The small clear servo needs a nameplate for its front face, which also shows whether someone has opened it. The face is 19.8 mm long and 22 mm high at most, with rounded ends and a sloping roof at one side; keep within the flat middle.

Two seams cross the face, 5.1 and 13.5 mm above the base, and the nameplate must span both. At the upper seam the surfaces are up to 0.09 mm out of line. The servo is 8.2 mm thick and goes through an opening of 8.5 mm with this piece on it. Hands and fuel-free model use are all it sees, at up to 60 °C. It is put on last, by hand, 200,000 times a year.

With only 0.3 mm to spare in the opening, this has to be a film. I take tamper-evident self-adhesive PET, 0.1 mm thick with its adhesive: it bends over the small step at the upper seam, stands 60 °C and leaves 0.2 mm of room.

At 16 × 10.8 mm it stays clear of the rounded ends. Centred 9 mm above the base, it runs from 3.6 to 14.4 mm, so it holds on 1.5 mm of surface below the lower seam and 0.9 mm above the upper one. Opening the case means lifting or cutting it. Plain PET doesn't show the lifting: it peels off whole and can be pressed back. The tamper-evident film leaves a pattern on the case when lifted. I choose a chequered one, with squares of 2 mm at most: the 0.9 mm strip above the upper seam then crosses at least eight squares along its 16 mm, and every other one leaves its mark. A label put on crooked can mark the case too when it is taken off, so the worker must place it right the first time.

The corners have a 0.7 mm radius, since sharp ones lift first when the servo is pushed through its opening. The labels are kiss-cut on a roll with a steel-rule die, which suits a plain outline, and the worker peels them off one at a time.

CAD program (CadQuery, mm):

```python
"""Label. Tamper-evident self-adhesive PET film, flat. Origin in the middle of its glued face."""

import cadquery as cq

LABEL_W = 16
LABEL_H = 10.8
LABEL_T = 0.1
LABEL_R = 0.7

result = (
    cq.Workplane("XY")
    .rect(LABEL_W, LABEL_H)
    .extrude(LABEL_T)
    .edges("|Z")
    .fillet(LABEL_R)
)
```
